Inside a webcam's head, one part must hold two cameras level and carry the board behind them. X runs sideways, Y rearward, Z up, from the middle of the tilt axis.

- Head shell: four bosses end at Y 7.2. Two have Ø1.85 pins, at X −9.3, Z 10.1 and X 9.3, Z −10.1; the opposite two take 1.7 mm screws. The part goes in from behind.
- Cameras, bonded, backs at Y −7.6: 11 mm square at X −7.5 and 8 mm square at X 7.5, both at Z 0. Roll within 0.1° at the pins.
- Board: face at Y 11.4, two M1.6 screws at X ±9.6, Z 0.
- Camera flexes run back at X ±4.9, Z −9; a Ø1.8 light guide at X 0, Z −10.2.
- The microphones' flex runs back to the board between X 0 and 5, at about Z 10.
- A foam pad under the microphone board, round Y −1.2, needs support at Z 8.
- Side cups reach in to X 12 and X −17.4; three Ø3.2 screw heads on the first stand in to X 10.7, two at Z 5.7 and one at Z −6.8, and the smaller camera must pass between them.
- The cameras' heat must spread; 200,000 a year.

Heat and alignment both speak for metal, and the volume for die casting: aluminium A380, with two slides between the plates, then drilled and tapped, with one slot milled.

The front plate holds the cameras in seats 1 mm deep. Each camera is pushed onto its seat's lower wall while the adhesive sets, so these two walls fix the horizon. Above the cameras the seats leave 0.21 mm, as the tolerances of casting and modules can use up a snug 0.06 mm. The seats' walls and the rear plate's edges have 2° of draft, without which the casting would drag in the die: the seats widen toward the front, and the plate narrows toward the rear. Each camera's rear edge meets the lower wall at the seat's floor, so the draft doesn't shift the horizon. The rear plate, 1.6 mm thick, sits on the shell's bosses. A 1.6 mm web joins the plates and leads heat from one to the other.

The lower pin's hole is Ø1.9, 0.025 mm a side. The upper pin's is a slot, 1.9 mm wide and 2.1 mm long, that points at the lower pin. Over 27.5 mm between the pins that allows 0.1° of roll. Two round holes would allow the same roll, but take up only 0.05 mm of error in the pins' spacing, and the moulded shell can err by more; with the slot it is 0.15 mm.

Two posts carry the board 2.6 mm behind the rear plate. Notches in the plate's lower edge pass the cameras' flexes, a cut in its upper edge passes the microphones' flex, and a Ø2.3 hole passes the light guide. On top, a ramp rises from the front plate to about Z 8. As the carrier slides in from behind, the ramp wedges under the foam pad and presses the microphone board to the roof, without a screw.

The part in build123d (millimetres):

```python
"""Camera carrier. A plate for the cameras and a plate for the board, joined by a web; a ramp on top presses the microphone board to the roof."""

from build123d import *

PLAY, HEADROOM = 0.12, 0.21  # round the cameras in their seats: a side, and above
DRAFT = 2  # degrees, of the seats' walls and the rear plate's edges
EYE_X = 7.5
LIGHT_Z = -10.2
LIGHT_HOLE_D = 2.3
MAIN_CAMERA = 11
ASSIST_CAMERA = 8
CAMERA_Y = -7.6
CAMERA_SEAT = 1
CARRIER_Y, CARRIER_T, CARRIER_BAND, RAMP_Z = 7.2, 1.6, 13.6, 8.05
CARRIER_SCREWS, CARRIER_PINS, PIN_D = [(-9.3, -10.1), (9.3, 10.1)], [(-9.3, 10.1), (9.3, -10.1)], 1.85
PIN_SLOT_L = 2.1  # the upper pin's hole is a slot that points at the lower pin
HEAD_BOARD_SCREWS = [(-9.6, 0), (9.6, 0)]
HEAD_BOARD_Y = 11.4
UP = (Align.CENTER, Align.CENTER, Align.MIN)


def outline(plane, *points):
    with BuildSketch(plane) as sketch:
        Polygon(*points, align=None)
    return sketch.sketch


def along_wall(x, way, width, *points):
    """A section (y, height), carried along X on the carrier's upper (way 1) or lower side (-1)."""
    with BuildPart() as piece:
        extrude(outline(Plane.YZ.offset(x), *[(y, way * z) for y, z in points]), amount=width / 2, both=True)
    return piece.part


tapped = True

face, back, band, web = CAMERA_Y - CAMERA_SEAT, CARRIER_Y + CARRIER_T, CARRIER_BAND / 2, 6
left, right = -EYE_X - MAIN_CAMERA / 2 - 1.3, 10.4
with BuildPart() as ramp:
    extrude(outline(Plane.YZ, (face, web), (CARRIER_Y, web), (CARRIER_Y, RAMP_Z + 0.25), (-4.2, RAMP_Z - 0.08), (face, band - 0.06)), amount=3, both=True)
    extrude(outline(Plane.XY, (-1.6, face), (1.6, face), (2.1, CARRIER_Y), (-2.1, CARRIER_Y)), amount=10, mode=Mode.INTERSECT)
with BuildPart() as carrier:
    with BuildSketch(Plane.XZ.offset(-CARRIER_Y)) as plate:
        Polygon((-11.6, -11.9), (-7.7, -11.9), (-7.7, -7.4), (-2.2, -7.4), (-2.2, -12.1), (2.2, -12.1), (2.2, -7.4), (7.7, -7.4), (7.7, -11.9), (11.6, -11.9),
                (11.6, 11.9), (6, 11.9), (4.5, 9.4), (-4.5, 9.4), (-6, 11.9), (-11.6, 11.9), align=None)
        fillet([v for v in plate.vertices() if abs(v.X) > 11], 1.8)
        fillet([v for v in plate.vertices() if abs(v.X) < 8 and v.Y < -7], 0.8)
    extrude(amount=-CARRIER_T, taper=DRAFT)
    if tapped:
        upper, lower = [Vector(x, z) for x, z in CARRIER_PINS]
        with BuildSketch(Plane.XZ.offset(-CARRIER_Y)):
            for holes, d in ((CARRIER_SCREWS, 2), ([lower], PIN_D + 0.05), ([(0, LIGHT_Z)], LIGHT_HOLE_D)):
                with Locations(*holes):
                    Circle(d / 2)
            # the slot takes up the error in the pins' spacing
            with Locations(upper):
                SlotOverall(PIN_SLOT_L, PIN_D + 0.05, rotation=Vector(1, 0).get_angle(upper - lower))
        extrude(amount=-CARRIER_T, mode=Mode.SUBTRACT)
    extrude(outline(Plane.XY, (-11.6, CARRIER_Y), (0, CARRIER_Y - 0.4), (11.6, CARRIER_Y)), amount=band, both=True)
    extrude(outline(Plane.XY, (left, face), (right, face), (right, face + 2.2), (0, face + 2.6), (left, face + 2.15)), amount=band, both=True)
    for way in (-1, 1):
        add(along_wall(0, way, 30, (face, band - 0.06), (face + 2, band), (face, band)), mode=Mode.SUBTRACT)
    Box(1.6, 2 * CARRIER_Y, 2 * web)
    fillet([e for e in carrier.edges().filter_by(Axis.Z) if abs(abs(e.center().X) - 0.8) < 0.01], 0.8)
    add(ramp.part)
    with Locations(Plane.XZ.offset(-HEAD_BOARD_Y)), Locations(*HEAD_BOARD_SCREWS):
        Cone(1.7, 1.8, HEAD_BOARD_Y - back, align=UP)
    # each camera is pushed onto the lower wall of its seat while the adhesive sets
    with BuildSketch(Plane.XZ.offset(-CAMERA_Y)):
        for x, size in ((-EYE_X, MAIN_CAMERA), (EYE_X, ASSIST_CAMERA)):
            with Locations((x, -size / 2)):
                Rectangle(size + 2 * PLAY, size + HEADROOM, align=(Align.CENTER, Align.MIN))
    extrude(amount=2 * CAMERA_SEAT, taper=-DRAFT, mode=Mode.SUBTRACT)
    if tapped:
        with Locations(Plane.XZ.offset(-HEAD_BOARD_Y)), Locations(*HEAD_BOARD_SCREWS):
            Cylinder(0.8, 5.5, align=UP, mode=Mode.SUBTRACT)

result = carrier.part
```
